On a fermenter's lid, this part holds the stirrer shaft's bearings and carries the removable motor column. Heights count from the top of the seal housing below it.

- Seal housing: 20 mm thick, with a 32 mm bore 10 mm deep. Under it the lid has M4 threads on a 21 mm radius at 50, 170 and 300°.
- Two bearings, 22 × 6 mm, with a 47 mm spacer between; the lower stands on that bore's floor.
- Column: seats at 34 mm, with a 27 mm socket 36 mm deep. Hands may start it askew.
- The column's 4.6 mm clamp tip, at 42.5 mm, must hold it down. Its 4 mm guide pin, at 64 mm and 0°, takes 0.2 N m. This part needs an opening behind the column's window, which is 12 mm wide, at 244°, from 52 to 79 mm.
- A 19 mm coupling hub turns inside from 53 mm up. Its M4 set screw, at 61 mm, is fitted last, from 0°.
- The drive may face one way only.
- Steam at 121 °C every run.
- 200 a year.

I turn this housing from 316L bar, which bears the repeated steam, and then mill and drill it.

One 22 mm bore runs up from below to a shoulder at 49.1 mm, so both bearing seats are cut in one setting. Bearings and spacer stack to 59 mm in 59.1 mm. From 51.1 mm up the bore is 21 mm, 1 mm clear of the hub all round.

A 31.94 mm register centres the housing below. Its three screw holes repeat the lid's uneven angles, so it fits one way only.

The column slides on a 26.92 mm spigot with a 3 mm taper at its tip. A waist of 26.2 mm leaves only a 2 mm band to guide the column at first, so it can start askew. A 6 mm groove takes the clamp tip.

The guide pin drops into a 4.2 mm slot, open at the top, and presses on it with about 200 / 12 = 17 N. The hub's set screw goes in through the same slot. A 6 × 13 mm slit pierces the spigot at 256°, behind the column's window.

The model, in CadQuery:

```python
"""Bearing housing."""

import math

import cadquery as cq

EDGE = 0.5
CLEAR = {3: 3.4, 4: 4.5, 5: 5.5, 6: 6.6}  # clearance holes for metric screws, by size
RING_GAP = 3
SUPPORT_Z = 308
SUPPORT_T = 11
FLANGE_Z = SUPPORT_Z + SUPPORT_T + RING_GAP
FLANGE_T = 9
LID_Z = FLANGE_Z + FLANGE_T + 8
REGISTER_D = 32
HOUSING_PLAY = 0.06
HOUSING_BOLT_R = 21
HOUSING_BOLT_AT = (50, 170, 300)
HOUSING_SINK_D = 7.5
HOUSING_SINK = 6
LOWER_H = 20
LOWER_FLOOR = 10
UPPER_Z, UPPER_D, UPPER_H, UPPER_STUD = LID_Z + LOWER_H, 54, 24, 9.5
NECK_D, NECK_H, SPIGOT_D, SPIGOT_H, SPIGOT_BORE = 32, 34, 27, 69, 21
LOCK_GROOVE_D, LOCK_GROOVE_W = 25.5, 6
SPIGOT_PLAY, SPIGOT_LEAD, WAIST_D, WAIST_Z = 0.08, 3, 26.2, (49, 64)  # taper and waist let the column start askew
BEARING_D = 22
BEARING_W = 6
BEARING_LAND = 19
BEARING_Z = (LID_Z + LOWER_FLOOR, 402)
CLIP_Z = BEARING_Z[1] + BEARING_W
BEARING_SHOULDER = CLIP_Z + 0.1 - UPPER_Z
COLLAR_H = 17
WINDOW_Z = 18
KEY_Z = COLLAR_H / 2
GUIDE_Z = 30
GUIDE_SLOT = 4.2
GUIDE_SLOT_Z = NECK_H + GUIDE_Z - 6
SLIT_AT, SLIT_W, SLIT_H = 256, 6, 13  # in the spigot, behind the window


def around(r, angle):
    a = math.radians(angle)
    return (r * math.cos(a), r * math.sin(a))


HOUSING_BOLTS = [around(HOUSING_BOLT_R, a) for a in HOUSING_BOLT_AT]

lock, d, register = NECK_H + KEY_Z, SPIGOT_D - SPIGOT_PLAY, REGISTER_D - HOUSING_PLAY
profile = [
    # outside, going up
    (register / 2 - EDGE, -UPPER_STUD),
    (register / 2, -UPPER_STUD + EDGE),
    (register / 2, 0),
    (UPPER_D / 2 - EDGE, 0),
    (UPPER_D / 2, EDGE),
    (UPPER_D / 2, UPPER_H - 1.5),
    (UPPER_D / 2 - 1.5, UPPER_H),
    (NECK_D / 2, UPPER_H),
    (NECK_D / 2, NECK_H),
    (d / 2, NECK_H),
    (d / 2, lock - LOCK_GROOVE_W / 2),
    (LOCK_GROOVE_D / 2, lock - LOCK_GROOVE_W / 2),
    (LOCK_GROOVE_D / 2, lock + LOCK_GROOVE_W / 2),
    (d / 2, lock + LOCK_GROOVE_W / 2),
    (d / 2, WAIST_Z[0]),
    (WAIST_D / 2, WAIST_Z[0]),
    (WAIST_D / 2, WAIST_Z[1]),
    (d / 2, WAIST_Z[1]),
    (d / 2, SPIGOT_H - SPIGOT_LEAD),
    (LOCK_GROOVE_D / 2, SPIGOT_H),
    # bore, going down
    (SPIGOT_BORE / 2, SPIGOT_H),
    (SPIGOT_BORE / 2, BEARING_SHOULDER + 2),
    (BEARING_LAND / 2, BEARING_SHOULDER + 2),
    (BEARING_LAND / 2, BEARING_SHOULDER),
    (BEARING_D / 2, BEARING_SHOULDER),
    (BEARING_D / 2, -UPPER_STUD + EDGE),
    (BEARING_D / 2 + EDGE, -UPPER_STUD),
]

guide_slot = cq.Workplane("XY", origin=(SPIGOT_D / 2, 0, GUIDE_SLOT_Z)).box(
    12, GUIDE_SLOT, SPIGOT_H - GUIDE_SLOT_Z, centered=(True, True, False)
)
slit = (
    cq.Workplane("XY")
    .box(SPIGOT_D, SLIT_W, SLIT_H, centered=(False, True, True))
    .edges("|X")
    .fillet(2)
    .rotate((0, 0, 0), (0, 0, 1), SLIT_AT)
    .translate((0, 0, NECK_H + WINDOW_Z + SLIT_H / 2))
)

housing = (
    cq.Workplane("XZ")
    .polyline(profile)
    .close()
    .revolve(360, (0, 0), (0, 1))
    .copyWorkplane(cq.Workplane("XY", origin=(0, 0, UPPER_H)))
    .pushPoints(HOUSING_BOLTS)
    .cboreHole(CLEAR[4], HOUSING_SINK_D, HOUSING_SINK)
    .cut(guide_slot)
    .cut(slit)
)

result = housing
```
